- The leg of a bicycle kickstand, between a pivoting head and a sliding foot.
- Datum: centre of the leg's top end, its axis pointing down.
- Head: socket 16.1 mm across and 26.5 deep; a 4 mm cross pin, pointing outboard, 20.5 mm down.
- Foot: its mouth, at the shortest setting, is 121 mm down and 19 mm outboard, its axis tilted 5.5° outboard. Its bore is 95 mm deep, for a 16 mm leg.
- The foot slides out 48 mm and locks every 8 mm, by a steel tooth 5 x 1.2 mm, slanted 20°, from the inboard side, 7 mm below the mouth. The tooth's lever turns on a rivet 26 mm below the mouth and 12.5 mm inboard of the foot's axis. A key 6.6 mm from the axis stops the foot turning.
- A 4 mm pin from behind, 40 mm below the mouth, its tip 6.6 mm from the axis, must end the travel.
- Loads: 31 Nm sideways with 15 Nm fore and aft at the cross pin; 20 and 9 Nm at the top locking place; 300 N on the tooth.
- Light, visible, outdoors; 200,000 a year.

Light and stiff in bending means a tube: 6061, 16 mm across with a 3 mm wall, bent soft, aged to T6, milled and polished.

Two bends, 21° out and 15.5° back, bring the lower end to the foot's axis. Both have a 32 mm radius, so one bending tool does both. The top 27 mm is straight, which keeps the first bend clear of the socket.

A flat 6.5 mm from the axis meets the foot's key. It leaves 1.5 mm of wall; a 2 mm tube would keep only 0.5 mm there. Seven slanted notches, 1.5 mm wide, break through into the bore. The tooth's 300 N over 5 x 1.5 mm is 40 MPa.

At the rear, a closed groove 5 mm wide lets the stop pin run 0.5 mm past the last notch.

The pin hole is the weakest section, at about 155 MPa against a yield of 240. The top notch sees about 105 MPa.

The part in CadQuery (millimetres):

```python
"""Leg. The origin is in the foot's mouth, with the foot at its shortest; z points up the foot's axis, x outboard, y to the rear."""

from math import cos, radians, sin, tan
import cadquery as cq

HEAD_WIDTH = 20
HEAD_LENGTH = 33
SOCKET_DEPTH = 26.5
PIN_D = 4
LEG_PIN_AT = 27
LEG_D, BEND_R, BEND_OUT, BEND_BACK = 16, 32, 21, 15.5
LEG_TOP = 27  # straight, so that the first bend begins clear of the socket
LEG_MIDDLE, LEG_SHOWN = 29, 47  # straights between the bends, and down to the foot
LEG_WALL, LEG_LEAD, LEG_FLAT, FLAT_END = 3, 0.5, 6.5, -1.5
NOTCHES, NOTCH_PITCH, NOTCH_WIDTH, NOTCH_LENGTH, NOTCH_FLOOR = 7, 8, 1.5, 6.5, 2.3
GROOVE_WIDTH, GROOVE_FLOOR = 5, 6.4  # the closed groove for the stop pin, which ends the pull just past the last notch
BORE_DEPTH = 95
STOP_Z = -40
RIVET_X = -12.5
RIVET_Z = -26
LEVER_T = 1.2
TOOTH_RADIUS = 20.2
TOOTH_SLANT = 20  # tooth and notches stand square to the line from the rivet, so that neither push nor pull lifts the lever
OUT_RUN, BACK_RUN = (BEND_R * tan(radians(angle / 2)) for angle in (BEND_OUT, BEND_BACK))
SOCKET_FLOOR = SOCKET_DEPTH - HEAD_LENGTH
FOOT_IN_HEAD = (
    cq.Location((0, 0, SOCKET_FLOOR - LEG_TOP - OUT_RUN), (0, 1, 0), -BEND_OUT)
    * cq.Location((0, 0, -OUT_RUN - LEG_MIDDLE - BACK_RUN), (0, 1, 0), BEND_BACK)
    * cq.Location((0, 0, -BACK_RUN - LEG_SHOWN))
)
HEAD_IN_FOOT = FOOT_IN_HEAD.inverse
TOOTH_IN_FOOT = (
    cq.Location((RIVET_X, 0, RIVET_Z), (0, 1, 0), TOOTH_SLANT) * cq.Location((0, 0, TOOTH_RADIUS))
)  # its underside
TRAVEL = (NOTCHES - 1) * NOTCH_PITCH

back = radians(BEND_BACK)
out = radians(BEND_OUT - BEND_BACK)
path = (
    cq.Workplane("XZ")
    .moveTo(0, -BORE_DEPTH)
    .lineTo(0, LEG_SHOWN)
    .tangentArcPoint((BEND_R * (cos(back) - 1), BEND_R * sin(back)), relative=True)
    .polarLine(LEG_MIDDLE, 90 + BEND_BACK)
    .tangentArcPoint(
        (BEND_R * (cos(back) - cos(out)), BEND_R * (sin(back) + sin(out))), relative=True
    )
    .polarLine(LEG_TOP, 90 + BEND_BACK - BEND_OUT)
    .wire()
)
leg = (
    cq.Workplane("XY", origin=(0, 0, -BORE_DEPTH))
    .circle(LEG_D / 2)
    .circle(LEG_D / 2 - LEG_WALL)
    .sweep(path)
)
# lead on the outer rim of both ends
leg = (
    leg.faces("%PLANE")
    .edges()
    .filter(lambda e: e.Length() > 3 * (LEG_D - LEG_WALL))
    .chamfer(LEG_LEAD)
)

# keying flat, notches and stop groove
flat = (
    cq.Workplane("XY")
    .box(LEG_D, LEG_D, 2 * BORE_DEPTH, centered=(False, True, False))
    .translate((-LEG_FLAT - LEG_D, 0, FLAT_END - 2 * BORE_DEPTH))
)
leg = leg.cut(flat)

notch = cq.Workplane(
    obj=cq.Workplane("YZ", origin=(NOTCH_FLOOR, 0, LEVER_T / 2))
    .slot2D(NOTCH_LENGTH, NOTCH_WIDTH)
    .extrude(-LEG_D / 2)
    .val()
    .moved(TOOTH_IN_FOOT)
)
for k in range(NOTCHES):
    leg = leg.cut(notch.translate((0, 0, -k * NOTCH_PITCH)))

groove = (
    cq.Workplane("XZ", origin=(0, GROOVE_FLOOR, 0))
    .center(0, STOP_Z - TRAVEL / 2)
    .slot2D(TRAVEL + GROOVE_WIDTH, GROOVE_WIDTH, 90)
    .extrude(-LEG_WALL)
)
leg = leg.cut(groove)

pin = cq.Workplane("YZ").circle(PIN_D / 2).extrude(HEAD_WIDTH / 2, both=True)
leg = leg.cut(cq.Workplane(obj=pin.val().moved(HEAD_IN_FOOT * cq.Location((0, 0, -LEG_PIN_AT)))))

result = leg
```
